Four blocks carry a robot's lifting plate, each raised 60 mm by a ball nut and steadied by a fixed 20 mm shaft, 58 mm outboard of the screw. Measured up from the nut flange's face at the lowest position, the nut's body is 40 across and 41 long, with six M6 clearance holes on a 51 circle, two beside the screw and four at 45 degrees; the plate sits at 64, with 9 mm holes 19 to either side of the screw, 24 inboard and 35 outboard; the shaft ends at 92 under a 30 mm washer, the upper stop, and a tube end 21 to 31 across round the shaft is the lower one. A block bears 6 kN and up to 400 N sideways, or 20 kN on one stop; sensors look at its flank from 34 mm beside the screw, a rail lies 90 outboard, and 1,200 are needed a year.

One block has to hold nut, guide and plate square to each other, so I mill it from 6061-T6, 64 wide, 114 long and 64 high. The nut's 40 mm bore goes right through. Six M6 threads from below take its flange, and four M8 threads from above take the plate.

The shaft runs in a composite bush, 25 long, in a 23 mm bore. Above it a 32 mm well is sunk 32 deep. Its floor lies at 32, so it meets the washer's underside at 92 after exactly 60 mm of travel, and still leaves height for the bush.

At the lower stop the tube bears on a ring from the bore's 24 mm mouth to 31, which is 302 mm2. Even 20 kN on one block gives only 66 MPa. The flat flank, 32 from the screw, passes the sensors at a gap of 2 mm. The outer end stays 8 mm from the rail.

The model, in OpenSCAD:

```openscad
// Slider.

$fn = 96;
eps = 0.01;

GUIDE_OFFSET = 58;
NUT_D = 40;
NUT_CIRCLE = 51;
NUT_HOLES = [for (a = [0, 45, 135, 180, 225, 315]) NUT_CIRCLE / 2 * [cos(a), sin(a)]];
GUIDE_BUSH_D = 23;
THREAD_DEEP = 17;
SLIDER_W = 64;
SLIDER_Y = [-32, 82];
SLIDER_Z = 131;
SLIDER_SINK = 32;
CAP_WELL = 32;
SLIDER_SCREWS = [for (y = [-24, 35], x = [-19, 19]) [x, y]];
CARRIER_Z = 194;
SLIDER_TOP = CARRIER_Z + 1;
PITCH = [[3, 0.5], [4, 0.7], [5, 0.8], [6, 1], [8, 1.25], [10, 1.5], [12, 1.75]];

high = SLIDER_TOP - SLIDER_Z;

// A rectangle between two corners, rounded by r.
module window(x0, x1, y0, y1, r) {
    offset(r = r) offset(delta = -r)
        translate([x0, y0]) square([x1 - x0, y1 - y0]);
}

// Cylinders along z.
module bores(points, d, z0, z1) {
    for (p = points)
        translate([p[0], p[1], min(z0, z1)])
            cylinder(d = d, h = abs(z1 - z0));
}

// Tapped holes from z, upward if depth is positive, drilled on by two pitches.
module blind_threads(points, d, z, depth) {
    pitch = lookup(d, PITCH);
    way = sign(depth);
    drill = round((d - pitch + 0.01) * 10) / 10;
    bores(points, d, z - way * eps, z + depth);
    bores(points, drill, z - way * eps, z + depth + way * 2 * pitch);
}

// A chamfer at the mouth of a bore that opens downward at z = 0.
module lead_in(at, d, size = 0.5) {
    translate([at[0], at[1], -eps])
        cylinder(r1 = d / 2 + size + eps, r2 = d / 2 - 1, h = size + 1 + eps);
}

difference() {
    linear_extrude(high)
        window(-SLIDER_W / 2, SLIDER_W / 2, SLIDER_Y[0], SLIDER_Y[1], 5);

    bores([[0, 0]], NUT_D, -eps, high + eps);
    bores([[0, GUIDE_OFFSET]], GUIDE_BUSH_D, -eps, high + eps);
    bores([[0, GUIDE_OFFSET]], CAP_WELL, high - SLIDER_SINK, high + eps);
    blind_threads(NUT_HOLES, 6, 0, THREAD_DEEP);
    blind_threads(SLIDER_SCREWS, 8, high, -THREAD_DEEP);
    lead_in([0, 0], NUT_D);
    lead_in([0, GUIDE_OFFSET], GUIDE_BUSH_D);
}
```
